Please design the corner post for the hinged-door side of a measuring cabinet. We need 50 a year: two per cabinet, one at each end, in opposite hands.

Datum is the axis of the table corner's 80 mm radius, at the post's foot; X points out past the cabinet's end, Y toward the door side. The post fills 700 mm between base and table and follows that radius. Rails 40 thick and 80 high butt against it at X = 0 (Y 40 to 80) and Y = 0 (X 40 to 80), at top and bottom. Brackets pull on the 45° plane between the rails with M8 screws at heights 20, 60, 640 and 680.

Two M8 screws rise from below at (12, 60) and (60, 12). One M5 comes down from the table at (27, 60). Hinge leaves take M4 screws along Y at X = 11.5, heights 110, 160, 540 and 590; the door weighs about 5 kg. Vertical load is at most 1 kN. Indoor use, with some oil mist.

The neighbours ask for a constant section with threads in its ends, so I saw it from extruded 6063-T6, drill it in a jig and anodise it. The section is a quarter round of 80 mm radius with two flats for the rails. A T-slot in the 45° face takes the bracket nuts at any height.

Metal stays where the screws are. Behind each flat is a solid block about 33 mm wide with the M8 core and the M5 port; between the blocks the post is hollow, with an outer wall of about 4 mm. The two blocks alone carry 1 kN at under 1 MPa.

The M8 threads are 18 mm deep, the M5 14 mm. The hinge holes are 11 mm deep for 9 mm of thread and stop almost 5 mm short of the M8 core. Both ends are tapped alike and the hinge holes are symmetrical about mid-height. Turned end for end, the same post serves the opposite hand, so one jig does both.

The part in OpenSCAD (millimetres):

```openscad
// Hinge post. X and Y are the brief's; Z = 0 lies at mid-height, 350 above the post's foot.

$fn = 96;
eps = 0.5;

MODULE = 40;
SLOT = 8;
SLOT_LIP = 4.5;
SLOT_WIDTH = 20;
SLOT_DEPTH = 12.25;
CORE_D = 6.8;
POST_R = 80;
POST_H = 700;
POST_WALL = 3;
POST_CORE = 12;  // M8 cores and M5 ports, from the post's flat faces
POST_PORT = 27;
DOOR_PLAY = 3;
HINGE_Z = 215;
HINGE_SCREW = 13;
HINGE_PITCH = 50;
M4_PITCH = 0.7;
M4_DRILL = 3.3;
M5_DRILL = 4.2;

POST_LINE = POST_R - MODULE / 2;

function unit(v) = v / norm(v);
function xy(p) = [p[0], p[1]];

// The arc of radius r that rounds corner p between its neighbours a and b.
function arc(a, p, b, r, steps = 24) =
    let (
        u = unit(a - p),
        v = unit(b - p),
        half = acos(u * v) / 2,
        centre = p + unit(u + v) * r / sin(half),
        first = p + u * r / tan(half) - centre,
        start = atan2(first[1], first[0]),
        sweep = -sign(cross(u, v)) * (180 - 2 * half)
    )
    [for (i = [0:steps]) centre + r * [cos(start + sweep * i / steps), sin(start + sweep * i / steps)]];

// A polygon. A third number at a corner is a radius.
module outline(points) {
    n = len(points);
    polygon([
        for (i = [0:n - 1])
            let (p = points[i])
            each len(p) > 2
                ? arc(xy(points[(i + n - 1) % n]), xy(p), xy(points[(i + 1) % n]), p[2])
                : [p]
    ]);
}

// A T-slot below the line y = 0.
module slot_outline() {
    half = SLOT / 2;
    wide = SLOT_WIDTH / 2;
    side = [[half, 1], [half, -SLOT_LIP], [wide, -SLOT_LIP], [wide, -SLOT_LIP - 2], [half, -SLOT_DEPTH]];
    polygon(concat(side, [for (i = [len(side) - 1:-1:0]) [-side[i][0], side[i][1]]]));
}

function mirrored_pair(u, v) = [[u, v], [v, u]];

// A quarter round with a slot in its inner face. The inside is hollow, except for the blocks round the screw holes.
module post_profile() {
    side = [
        [28, 36], [15, 36], [11, 33.5], [POST_WALL, 41.5], [POST_WALL, 52, 2],
        [POST_PORT + 6, 52], [POST_PORT + 6, 69.5, 2]
    ];
    other_side = [
        for (i = [len(side) - 1:-1:0])
            let (p = side[i])
            len(p) > 2 ? [p[1], p[0], p[2]] : [p[1], p[0]]
    ];
    difference() {
        intersection() {
            circle(POST_R, $fn = 360);
            polygon([[0, MODULE], [MODULE, 0], [POST_R + 1, 0], [POST_R + 1, POST_R + 1], [0, POST_R + 1]]);
        }
        translate([MODULE / 2, MODULE / 2]) rotate(135) slot_outline();
        for (p = mirrored_pair(POST_CORE, POST_LINE)) translate(p) circle(d = CORE_D);
        for (p = mirrored_pair(POST_PORT, POST_LINE)) translate(p) circle(d = M5_DRILL);
        outline(concat(side, [[54.5, 54.5, 70]], other_side));
    }
}

// How far the post's round face lies behind the cabinet's side, so far past its edge.
function post_face(offset) = POST_R - sqrt(pow(POST_R, 2) - pow(offset, 2));

// A hole down from z = 0.
module hole(d, depth) {
    translate([0, 0, -depth]) cylinder(d = d, h = depth + eps);
}

module post_holes() {
    // M8 in the cores and M5 in the port, at both ends
    for (end = [0, 1]) mirror([0, 0, end]) {
        for (p = mirrored_pair(POST_CORE, POST_LINE))
            translate([p[0], p[1], POST_H / 2]) hole(8, 18);
        translate([POST_PORT, POST_LINE, POST_H / 2]) hole(5, 14);
    }

    // M4 for the hinges, in the round face
    offset = HINGE_SCREW - DOOR_PLAY / 2;
    for (i = [-1, 1], j = [-1, 1])
        translate([offset, POST_R - post_face(offset), i * HINGE_Z + j * HINGE_PITCH / 2])
            rotate([-90, 0, 0]) {
                hole(M4_DRILL, 9 + 3 * M4_PITCH);
                hole(4, 9);
            }
}

difference() {
    linear_extrude(height = POST_H, center = true) post_profile();
    post_holes();
}
```
